Two flat copper bars leave a transformer coil one above the other, and in a short circuit they push each other apart with about 2 kN. Each is 85 x 15 mm over its insulating tape, with edges rounded to 4.5 mm, and a spacer fills the 6 mm between them. Both are straight and level together only from 197 to 217.5 mm behind the coil's axis. An earthed steel flange passes 9.5 mm above the upper bar's tape. The part must hold the pair together in class H heat without closing a metal loop round the bars; 900 are needed yearly.

A steel strap is out, since the bars' strong alternating field would heat it. Glass tape soaked in resin, wound round both bars and their spacer and then cured, is strong, insulates and follows the real size of the taped bars.

The common straight length is 20.5, so the band is 18 wide and stays off the bends. It is wound 1.5 thick. The force is shared by its two sides: 2,000 / (2 × 18 × 1.5) = 37 MPa, which is low for glass tape along its fibres.

Inside it measures 85 x 36, with the bars' own 4.5 corners, so that the tape is not drawn over a sharp edge. Above the upper bar it leaves 8 to the steel flange.

The part in OpenSCAD (millimetres):

```openscad
// Crossing lashing, drawn on end: z runs along the bars, away from the coil, and y is upright.
// The origin lies midway between the two bars, 198.25 behind the coil's axis.

$fn = 96;

BAR_W = 80;
BAR_T = 10;
BAR_EDGE_R = 2;
BAR_WRAP_T = 2.5;
CLEAT_H = 18;
LASHING_T = 1.5;
START_BAR_Z = 1065;
PHASE_BAR_Z = 1044;
WRAPPED_W = BAR_W + 2 * BAR_WRAP_T;
WRAPPED_T = BAR_T + 2 * BAR_WRAP_T;
WRAPPED_R = BAR_EDGE_R + BAR_WRAP_T;
CROSSING_SPACING = START_BAR_Z - PHASE_BAR_Z;

module rounded_rectangle(w, h, r) {
    offset(r = r)
        square([w - 2 * r, h - 2 * r], center = true);
}

// Wrapped outline of both bars, grown by t
module both(t = 0) {
    rounded_rectangle(
        WRAPPED_W + 2 * t,
        CROSSING_SPACING + WRAPPED_T + 2 * t,
        WRAPPED_R + t
    );
}

linear_extrude(height = CLEAT_H)
    difference() {
        both(LASHING_T);
        both();
    }
```
